Two identical rings tie together the inner ends of eight ribs in a cargo drone's hub, one below the ribs and one above. Radii are from the hub's axis, angles from the aircraft's x axis.

- Ribs 9.5 mm thick bear on the ring from radius 150 mm outward. Each takes an M5 screw at radius 175.6 mm, the first at 27.3°, then every 45°.
- Through the lower ring pass two M10 rods at radius 160 mm, at 135° and 315°. They carry the cargo hook; each pulls down with 3.5 kN at proof load. A 2.3 mm plate lies under the ring.
- On the upper ring lies a hatch of radius 159 mm, held by M4 screws at radius 147 mm, at 0°, 90°, 180° and 270°.
- A disc 272 mm across must pass through.
- Room: radius 208 mm, thickness 6 mm.
- 80 a year.

The rods decide this ring. Each pulls between two rib screws, 54 mm from one and 81 mm from the other.

As a loose beam on those screws, a 4.76 mm plate would see 114 N m and about 740 MPa across the rod hole, which is past yield. Built in at the screws it would see about 390 MPa. A continuous ring, clamped to eight ribs with a plate under it, lies somewhere between, so the proof pull must settle it. That rules out soft sheet: I choose 7075-T6, laser-cut flat.

The bore is 276 mm, which leaves the disc 2 mm all round. The outside is 380 mm, so the band is 52 mm wide and keeps metal on both sides of the 11 mm rod holes.

Both rings carry every hole: eight of 5.5 mm, two of 11 mm and four for M4 threads. One cutting file then serves both places, and the fitters can't mix them up.

The part in CadQuery (millimetres):

```python
"""Centre ring."""

import math
import cadquery as cq

ARMS = 8
ARM_STEP = 360 / ARMS
WEB = 20
CLEAR = {4: 4.5, 5: 5.5, 6: 6.6, 8: 9, 10: 11}
HATCH_SCREW_R = 147
RING_OUT, RING_IN, RING_T = 190, 138, 4.76  # the fuse disc passes through
RIB_T = 9.53
RIB_SCREWS = (175, 277, 378)
RIB_Y = (WEB + RIB_T) / 2
GEAR_TURN = 45
HANGER_Y = 160

RIB_SCREW_R = math.hypot(RIB_SCREWS[0], RIB_Y)
RIB_SCREW_ANGLE = ARM_STEP / 2 + math.degrees(math.atan2(RIB_Y, RIB_SCREWS[0]))

ring = (
    cq.Workplane("XY")
    .circle(RING_OUT)
    .circle(RING_IN)
    .extrude(RING_T)
    .faces(">Z")
    .workplane(origin=(0, 0, 0))
    .polarArray(RIB_SCREW_R, RIB_SCREW_ANGLE, 360, ARMS)
    .hole(CLEAR[5])
    .faces(">Z")
    .workplane(origin=(0, 0, 0))
    .polarArray(HANGER_Y, 90 + GEAR_TURN, 360, 2)
    .hole(CLEAR[10])
    .faces(">Z")
    .workplane(origin=(0, 0, 0))
    .polarArray(HATCH_SCREW_R, 0, 360, 4)
    .hole(4)
)

result = ring
```
